Needed: 200,000 a year of the panel that holds and guards the fan at the back of a server power supply. Positions in mm: x from the handle end, y from the near wall's outside, z from the underside.
- Fan 60 x 60 x 38, 120 g, bore 57, centre y 34, z 45.5, intake face x 195.5. Its four 4.8 mm screws sit on a 50 square. It is fitted from the handle side.
- Case walls: inner faces y 1 and 67. M3 screws come through them at x/z 187/21.5 on both sides and 187/61 on the far side.
- Output plug behind the panel: from x 197, up to z 17.
- Lid: underside z 78, skirt inside the far wall down to z 66.5.
- Bay key: 6 wide, near y 33.5, down to z 76.5.
- Fingers must be kept from the blades: openings 5 wide at most. Air resistance as low as that allows.

Guard and mount are one piece: a plate with two side flanges, in 1 mm galvanised DX51D from a progressive die.

The flanges need M3 threads, so they take clinch nuts with heads 1.5 mm thick. Between the heads 68 - 2 x (1 + 1 + 1.5) = 61 mm is left, and the 60 mm fan passes. Sheet of 1.5 mm for this panel alone would leave 60 mm and no play.

The guard has 69 square openings of 5 mm at 6 mm pitch, all centred within the fan's bore. The webs are 1 mm wide, and the corners have a 0.5 mm radius. Four 5 mm holes take the fan's screws.

The plate's outer face is at x 196.5, 0.5 mm ahead of the plug. Both flanges end at z 66.4, the far one under the lid's skirt. The plate itself goes on to z 77.5, with a notch 9 mm wide down to z 75.5 for the key.

CAD program (CadQuery, mm):

```python
"""Fan panel."""

from math import hypot
import cadquery as cq

L, W, H = 200, 68, 79
T, BEND_R = 1, 1
EAR_H = 21.5
SKIRT_Z = 66.5
LEDGE_Z, COVER_GAP = SKIRT_Z - 0.1, 0.5  # the far flange carries the lid's skirt, so the lid slides clear over the plate
KEY_Y = 33.5
KEY_W = 8
KEY_Z = H - 3.5
VENT, VENT_PITCH, VENT_R = 5, 6, 0.5
CLINCH_HOLE = 4.2
FAN = 60
FAN_PITCH = 50
FAN_BORE = 57
FAN_X = 195.5
FAN_Z = KEY_Z - FAN / 2
FAN_SCREW_D = 4.8
FAN_PANEL_X = 182

NEAR_SCREWS = [(187, EAR_H)]
FAR_SCREWS = [(187, EAR_H), (187, 61)]
FAN_CORNERS = [(y * FAN_PITCH / 2, z * FAN_PITCH / 2) for y in (-1, 1) for z in (-1, 1)]
FAN_FACE = cq.Plane((FAN_X, W / 2, FAN_Z), (0, 1, 0), (1, 0, 0))


def block(y, length, width, height, r):
    """A block on the panel's foot, from the flanges' ends, with its two far corners rounded."""
    return (
        cq.Workplane("XY", origin=(FAN_PANEL_X, y, foot))
        .box(length, width, height, centered=False)
        .edges("|Z and >X")
        .fillet(r)
    )


def nut_holes(y, screws, depth):
    """Holes for clinch nuts, in a sheet that lies just inside the case wall."""
    return cq.Workplane("XZ", origin=(0, y, 0)).pushPoints(screws).circle(CLINCH_HOLE / 2).extrude(depth)


edge, foot = 2 * T + BEND_R, FAN_Z - FAN / 2 - 0.5
height = H - T - COVER_GAP - foot
panel = block(T, FAN_X + T - FAN_PANEL_X, W - 2 * T, height, BEND_R + T).cut(
    block(2 * T, FAN_X - FAN_PANEL_X, W - 4 * T, height, BEND_R)
)

# both flanges end just below the lid's skirt; the notch passes the bay's key
section = cq.Workplane("YZ", origin=(FAN_PANEL_X, 0, 0))
notch = (
    section.center(KEY_Y, (KEY_Z + H) / 2)
    .rect(KEY_W + 1, H - KEY_Z)
    .extrude(L - FAN_PANEL_X)
    .edges("|X")
    .fillet(0.5)
)
flange_ends = (
    section.pushPoints([(y, (LEDGE_Z + H) / 2) for y in (edge / 2, W - edge / 2)])
    .rect(edge, H - LEDGE_Z)
    .extrude(L - FAN_PANEL_X)
)
panel = panel.cut(notch).cut(flange_ends)

grid = [(i * VENT_PITCH, j * VENT_PITCH) for i in range(-4, 5) for j in range(-4, 5)]
cells = [c for c in grid if hypot(*c) < FAN_BORE / 2]
vents = cq.Sketch().push(cells).rect(VENT, VENT).reset().vertices().fillet(VENT_R).reset()
panel = panel.cut(cq.Workplane(FAN_FACE).placeSketch(vents).extrude(T))
panel = panel.cut(cq.Workplane(FAN_FACE).pushPoints(FAN_CORNERS).circle(FAN_SCREW_D / 2 + 0.1).extrude(T))

panel = panel.cut(nut_holes(0, NEAR_SCREWS, -2 * T)).cut(nut_holes(W, FAR_SCREWS, 2 * T))

result = panel
```
